In a robot's elbow, a motor pinion (42 teeth, module 2, 20° pressure angle) must drive a hollow shaft 112 mm away at 3:5 reduction, with up to 24 N·m on the shaft at 2400 rpm, in a closed, greased gear room; 300 are needed a year. Measured forward from the motor plate's front face, the pinion's teeth span 3 to 21 mm, the shaft's 40 mm seat ends at 20 mm at a shoulder 42 mm across with a 0.4 mm chamfer, and another gear of the same diameter turns at a different speed from 24 mm on. A ball bearing lies flush in the plate behind, its inner ring 40 mm in bore and 43.8 mm outside, and the shaft carries a key 8 mm wide and 14 mm long, centred at 12 mm and standing 2.5 mm proud.

The ratio and centre distance fix 70 teeth of module 2, because 2 × (70 + 42) / 2 = 112 mm. The teeth are 16 mm wide, from 4 to 20 mm, so the pinion overlaps them by 1 mm at each side and the neighbouring gear stays 4 mm away.

A collar 4 mm long reaches back to the bearing and keeps the toothed rim off the fixed plate. It is 44 mm across with a 0.5 mm chamfer, so its face ends at 43 mm and touches only the inner ring. The wheel is thus held between bearing and shoulder without a fastener of its own. The shoulder's flat ends at 41.2 mm, and a 0.5 mm chamfer would open the bore to 41 mm, which leaves a ring only 0.1 mm wide to bear on. The chamfer at the front of the bore is therefore 0.2 mm, so that the ring is 0.4 mm wide. A ground corner is seldom sharp enough for that, so I ask the shaft's designer for an undercut in the seat, 0.2 mm deep and 1 mm wide, right beside the shoulder.

The tooth force is only 24 / 0.070 = 340 N, so a plain solid disc will do. I hob it from 16MnCr5 and case-harden it for wear. The bore is ground afterwards, true to the seat, and then locates the gear for flank grinding. The keyway is broached right through; it also slits the thin collar, which only has to carry end pressure.

CAD program (CadQuery, mm):

```python
"""J5 wheel, for the hollow shaft (the J5 tube). z points forward from the rear face of the teeth, 4 mm in front of the motor plate."""

import math
import cadquery as cq

CHAMFER = 0.5  # lead-in on every seat and turned edge
ELBOW_REAR = 38
WRIST_MODULE = 2
WRIST_WHEEL_TEETH = 70
WRIST_WHEEL_FACE = 16
J5_WHEEL_Z = 42
J5_SEAT_D = 40
KEYS = {15: (5, 5, 3), 19: (6, 6, 3.5), 35: (10, 8, 5), 40: (8, 5, 2.5)}  # DIN 6885, by shaft: width, height, depth of the seat; the thin J5 tube takes a smaller, low key


def polar(r, angle):
    return r * math.cos(math.radians(angle)), r * math.sin(math.radians(angle))


def keyway_top(shaft):
    _, height, depth = KEYS[shaft]
    return shaft / 2 - depth + height + 0.3


def keyway(shaft, z0, z1):
    return (
        cq.Workplane("XY")
        .box(keyway_top(shaft), KEYS[shaft][0], z1 - z0, centered=(False, True, False))
        .translate((0, 0, z0))
    )


BACKLASH, HOB_TIP = 0.06, 0.38  # in modules


def toothed(module, teeth, backlash=BACKLASH):
    """The outline of a 20 degree involute gear with a hobbed root; a tooth lies on +x."""
    angle, pitch = math.radians(20), module * teeth / 2
    base, tip, corner = pitch * math.cos(angle), pitch + 1.02 * module, HOB_TIP * module
    half = (math.pi / 2 - backlash) * module / 2
    sink = 1.25 * module - corner
    shift = half + sink * math.tan(angle) + corner / math.cos(angle)
    flank = []
    for k in (0, 0.75, 1):
        lean = (math.pi / 2 - angle) * k
        x, y = sink * math.tan(lean) + corner * math.sin(lean), pitch - sink - corner * math.cos(lean)
        flank.append((math.hypot(x, y), (shift + sink * math.tan(lean)) / pitch - math.atan2(x, y)))
    start = flank[-1][0]
    for k in (0.45, 1):
        r = start + (tip - start) * k
        pressure = math.acos(base / r)
        flank.append((r, half / pitch + math.tan(angle) - angle - math.tan(pressure) + pressure))
    step = 360 / teeth
    wire = cq.Workplane("XY")
    for k in range(teeth):
        rising = [polar(r, k * step - math.degrees(a)) for r, a in flank]
        falling = [polar(r, k * step + math.degrees(a)) for r, a in reversed(flank)]
        points = [*rising, polar(tip, k * step), *falling]
        wire = wire.lineTo(*points[0]) if k else wire.moveTo(*points[0])
        for n in range(1, 11, 2):
            wire = wire.threePointArc(points[n], points[n + 1])
    return wire.close()


def tip_d(module, teeth):
    return module * (teeth + 2)


J5_WHEEL_HUB = ELBOW_REAR - J5_WHEEL_Z  # the wheel lies between the tube's shoulder and its rear bearing
FRONT_CHAMFER = 0.2  # at the front of the bore, where the flat of the tube's shoulder is only 41.2 across

bore_r = J5_SEAT_D / 2
hub_r = (J5_SEAT_D + 4) / 2
tip_r = tip_d(WRIST_MODULE, WRIST_WHEEL_TEETH) / 2

blank = (
    cq.Workplane("XZ")
    .polyline([
        (bore_r + CHAMFER, J5_WHEEL_HUB),
        (hub_r - CHAMFER, J5_WHEEL_HUB),
        (hub_r, J5_WHEEL_HUB + CHAMFER),
        (hub_r, 0),
        (tip_r - CHAMFER, 0),
        (tip_r, CHAMFER),
        (tip_r, WRIST_WHEEL_FACE - CHAMFER),
        (tip_r - CHAMFER, WRIST_WHEEL_FACE),
        (bore_r + FRONT_CHAMFER, WRIST_WHEEL_FACE),
        (bore_r, WRIST_WHEEL_FACE - FRONT_CHAMFER),
        (bore_r, J5_WHEEL_HUB + CHAMFER),
    ])
    .close()
    .revolve(360, (0, 0), (0, 1))
)

result = (
    blank
    .cut(keyway(J5_SEAT_D, J5_WHEEL_HUB, WRIST_WHEEL_FACE))
    .intersect(toothed(WRIST_MODULE, WRIST_WHEEL_TEETH).extrude(2 * WRIST_WHEEL_FACE, both=True))
)
```
